Front lamp body for an outdoor robot, mounted on a flat plastic wall 3.2 mm thick. Positions are from the lamp's lower inboard corner on that wall, x outboard and y up.

- From behind, two 2.9 mm tapping screws hold it at (50, 45) and (125, 45). They reach 6 mm into it through a thin gasket.
- The lead comes through the wall at (78, 34), in a 10 mm hole.
- It holds an LED board of 120 x 44 x 1.6 mm centred on the lead, with two 2.9 mm tapping screws 76 mm apart.
- In front of the board lies a C-shaped light guide 5 mm thick, within x = 20 to 136 and y = 14 to 58, with at least 2 mm of air for the LEDs.
- A bonded lens, 3 mm thick, covers x = 13 to 142 and y = 7 to 63, flush with the guide's front.
- Room: 165 x 85 mm, standing out 25 mm at most.
- Sun and rain. 120 a year; no money for a mould.

A mould for 120 housings a year is ruled out, so this one is printed, in ASA because it stands in the sun.

I stack the inside from the wall outward. A 7 mm floor takes all four tapping screws and stops the wall screws 1 mm short of the board. The board lies on it. The light guide starts at 11 mm, which leaves 2.4 mm over the board, and the lens rests on a ledge at 13 mm. The outer rim goes on to 19 mm, so the lens lies 3 mm deep and is spared from knocks.

The piece is printed on its back. Every pocket opens toward the front, and the outside only leans inward over the last 8 mm, so nothing needs support. The ledge runs round the board's pocket as a bonding face for the lens, and the rim beside the lens is at least 4 mm wide. The pocket leaves the board 0.5 mm of play all round.

The model, in CadQuery:

```python
"""Right lamp housing."""

import cadquery as cq

LAMP_H = 19
LAMP_FLOOR = 7
LAMP_PLAN = [(0, 0, 2), (154, 0, 2), (151, 69, 11), (22, 76), (0, 61)]
LAMP_FACE = [(8, 0, 2), (149, 0, 2), (146, 64, 8), (24, 69), (8, 58)]
LENS_PLAN = [(13, 7), (142, 7, 5), (140, 60, 6), (25, 63), (13, 55)]
GUIDE_PLAN = [(20, 14), (136, 14, 6), (134, 55, 6), (28, 58), (21, 52), (128, 49, 2), (130, 20, 2), (20, 20)]
LENS_Z = 13
LAMP_WAY_D = 10
LAMP_BOARD, LAMP_MIDDLE, LAMP_BOARD_SCREW, LAMP_SCREWS = (120, 44), (78, 34), 38, [(50, 45), (125, 45)]


def shape(points, radius):
    """A polygon with round corners; a point's third number is a radius of its own."""
    corners = [p[:2] for p in points]
    sketch = cq.Sketch().polygon([*corners, corners[0]])
    for x, y, *own_radius in points:
        corner = cq.selectors.NearestToPointSelector((x, y, 0))
        sketch = sketch.vertices(corner).fillet(own_radius[0] if own_radius else radius).reset()
    return sketch


def prism(points, radius, z, height):
    return cq.Workplane("XY", origin=(0, 0, z)).placeSketch(shape(points, radius)).extrude(height)


LAMP_BOARD_HOLES = [(-LAMP_BOARD_SCREW, 0), (LAMP_BOARD_SCREW, 0)]

upper = (
    cq.Workplane("XY", origin=(0, 0, LAMP_H - 8))
    .placeSketch(shape(LAMP_PLAN, 5), shape(LAMP_FACE, 4).moved(cq.Location(cq.Vector(0, 0, 8))))
    .loft(ruled=True)
)
board = (
    cq.Workplane("XY", origin=(*LAMP_MIDDLE, LAMP_FLOOR))
    .rect(LAMP_BOARD[0] + 1, LAMP_BOARD[1] + 1)
    .extrude(LAMP_H)
    .edges("|Z")
    .fillet(3)
)
screws = (
    cq.Workplane("XY")
    .pushPoints([(LAMP_MIDDLE[0] + x, LAMP_MIDDLE[1]) for x, _ in LAMP_BOARD_HOLES] + LAMP_SCREWS)
    .circle(2.3 / 2)
    .extrude(LAMP_FLOOR)
)
way = cq.Workplane("XY").center(*LAMP_MIDDLE).circle(LAMP_WAY_D / 2).extrude(LAMP_FLOOR)

result = (
    prism(LAMP_PLAN, 5, 0, LAMP_H - 8)
    .union(upper)
    .cut(prism(LENS_PLAN, 3, LENS_Z, LAMP_H))
    .cut(board)
    .cut(prism(GUIDE_PLAN[:5], 1, LENS_Z - 2, 2))
    .cut(screws)
    .cut(way)
)
```
